Two side plates, 44 mm apart, join a robot's wrist drive to its arm. One design should serve both sides. Origin on the wrist axis, x outward, y up.

- Wrist shaft bush: 39 mm outside, at the origin; its 68 mm flange lies inside the plate and centres in the gear case's bore.
- Arm: 8 mm hollow dowels at (−92, −8) and (−59, −8).
- Gear case, x −43 to 37, y −37 to 65, greased and open at the sides: M4 threads at (30, −23), (−36, −20), (−38, 7), (12, 61); 5 mm dowel at (−4, 58).
- Case end cap: on to x 42.
- Motor plate: M4 threads at (−49, 32), (−49, 54).
- Motor: back to x −155, y 22 to 64; its last 16 mm are only 35 mm across.
- Cover: 2 mm sheet between the plates, round case and motor, x −159 to 39, y 20 to 67.
- Connector: M12 × 1 at (−147, 44), in one plate, on a 10 mm threaded extension that keeps its solder cups clear of the motor. A plug closes the thread in the other plate.

At worst a disruptor's kick puts 1,000 N across the arm at the wrist axis, and 120 N m about it. Outdoor use. 200 a year.

The plate is a lid for the gear case, a bearing seat and the link to the arm, all in one plane. So it is flat 6061, laser-cut, with the accurate holes finished on a mill.

The dowels at the arm set the thickness. From their midpoint 1,000 N acts 76 mm out: 76 N m, plus 120. Over 33 mm that is a 5.9 kN couple, half of it in each plate. On an 8 mm dowel in 4 mm plate this presses with about 100 MPa, which 6061 bears. Four millimetres also give the M12 × 1 connector four turns of thread.

The 39 mm bush seat, the dowel holes and the 5 mm locating hole are reamed, so bush and dowels place the parts and screws only clamp. The case needs both: the bush's flange centres it, and its one dowel keeps it from turning. The outline drops to y −37 under the shaft to cover the case. Behind the arm's block it narrows to a strip from 20 to 67 to cover the motor.

The part in build123d (millimetres):

```python
"""Cheek."""

from collections import namedtuple
from build123d import *

NZ = (0, 0, -1)
PITCH = {3: 0.5, 4: 0.7, 5: 0.8, 6: 1, 8: 1.25, 10: 1.5, 12: 1}  # ISO metric; M12 is the fine thread
CLEARANCE = {3: 3.4, 4: 4.5, 5: 5.5, 6: 6.6, 8: 9}  # ISO 273, medium
SUNK_HEAD = 2.24  # ISO 10642 head, in diameters
Bore = namedtuple("Bore", "kind d at along depth blind pitch", defaults=[None])


def bores(kind, d, points, along, depth, blind=False):
    """Holes from their mouths inward: "clear", "sunk" or "tap" for a screw of size d, "drill" or "ream" of diameter d."""
    return [Bore(kind, d, tuple(p), along, depth, blind) for p in points]


def pitch_of(hole):
    return hole.pitch or PITCH[hole.d]


def downward(kind, d, points, top, depth=None):
    """Holes down from the face at z = top: through to z = 0, or blind if a depth is given."""
    return bores(kind, d, [(x, y, top) for x, y in points], NZ, depth or top, bool(depth))


PLATE_T = 4
WRIST_Y = 8
WRIST_TOP = 67
WRIST_REAR = -159
TUBE_BLOCK_SPAN = (-104, -45)
TUBE_SCREWS = [(-92, -WRIST_Y), (-59, -WRIST_Y)]
HOLLOW_DOWEL = (6.3, 8, 8)  # round the tube screws, to carry the wrist's moment without slip
CASE_SPAN = (-43, 37)
CAP_T = 5
WRIST_SHAFT_D = 35
CASE_ROOM = 68
CASE_DOWEL = (5, 12)
CASE_DOWEL_AT = (-4, 58)
WRIST_BUSH = (WRIST_SHAFT_D + 0.1, 39, 9, CASE_ROOM - 0.04, 2)
CASE_SCREWS = [(30, -23), (-36, -20), (-38, 7), (12, 61)]
MOTOR_PLATE_SCREWS = [(-49, 32), (-49, 54)]
SOCKET_AT = (-147, 44)
CHEEK_OUTLINE = [(TUBE_BLOCK_SPAN[0], -27, 3), (-50, -28, 30), (-12, -37, 20), (12, -37, 20), (CASE_SPAN[1] + CAP_T, -27, 10), (CASE_SPAN[1] + CAP_T, WRIST_TOP, 4),
                 (WRIST_REAR, WRIST_TOP, 4), (WRIST_REAR, 20, 4), (TUBE_BLOCK_SPAN[0], 20, 5)]
CHEEK_HOLES = (downward("ream", HOLLOW_DOWEL[1] + 0.03, TUBE_SCREWS, PLATE_T) + downward("clear", 4, MOTOR_PLATE_SCREWS + CASE_SCREWS, PLATE_T)
               + downward("tap", 12, [SOCKET_AT], PLATE_T) + downward("ream", WRIST_BUSH[1], [(0, 0)], PLATE_T) + downward("ream", CASE_DOWEL[0] + 0.03, [CASE_DOWEL_AT], PLATE_T))


def outline(points, plane=Plane.XY):
    """A closed outline through corners, rounded where a corner has a radius."""
    flat = [p[:2] for p in points]
    area = sum(a[0] * b[1] - a[1] * b[0] for a, b in zip(flat, flat[1:] + flat[:1]))
    with BuildSketch(plane) as sketch:
        Polygon(*(flat if area > 0 else flat[::-1]), align=None)
        for x, y, radius in (p for p in points if len(p) == 3):
            fillet(sketch.vertices().sort_by_distance((x, y, 0))[0], radius)
    return sketch.sketch


def section(points):
    """Half the section (radius, z) of a round piece."""
    return outline(points, Plane.XZ)


def drill_size(hole):
    """The drill that opens a hole, and how deep its full diameter goes."""
    if hole.kind == "tap":
        return round(hole.d - pitch_of(hole) + 0.01, 1), hole.depth + 2 * pitch_of(hole) * hole.blind
    if hole.kind == "ream":
        return (round(round(hole.d, 1) - 0.15, 2) if hole.d <= 13.1 else round(hole.d) - 0.25), hole.depth + hole.blind
    return (hole.d if hole.kind == "drill" else CLEARANCE[hole.d]), hole.depth


def drill(holes):
    """Cuts holes in the piece being built; blind ones end in the drill's point, reamed seats have a lead-in."""
    cutters = []
    for hole in holes:
        core, deep = drill_size(hole)
        r = (hole.d if hole.kind in ("tap", "ream") else core) / 2
        mouth = SUNK_HEAD * hole.d / 2 if hole.kind == "sunk" else r + (0.3 if hole.kind == "ream" else 0)
        points = [(0, 0), (mouth, 0)] + [(r, mouth - r)] * (mouth > r) + [(r, hole.depth)]
        if hole.blind and deep > hole.depth:
            points += [(core / 2, hole.depth), (core / 2, deep)]
        points.append((0, deep + 0.3 * core * hole.blind))
        cutters.append(Plane(hole.at, z_dir=hole.along) * Solid.revolve(section(points).face(), 360, Axis.Z))
    add(cutters, mode=Mode.SUBTRACT)


with BuildPart() as cheek:
    extrude(outline(CHEEK_OUTLINE), PLATE_T)
    drill(CHEEK_HOLES)

result = cheek.part
```
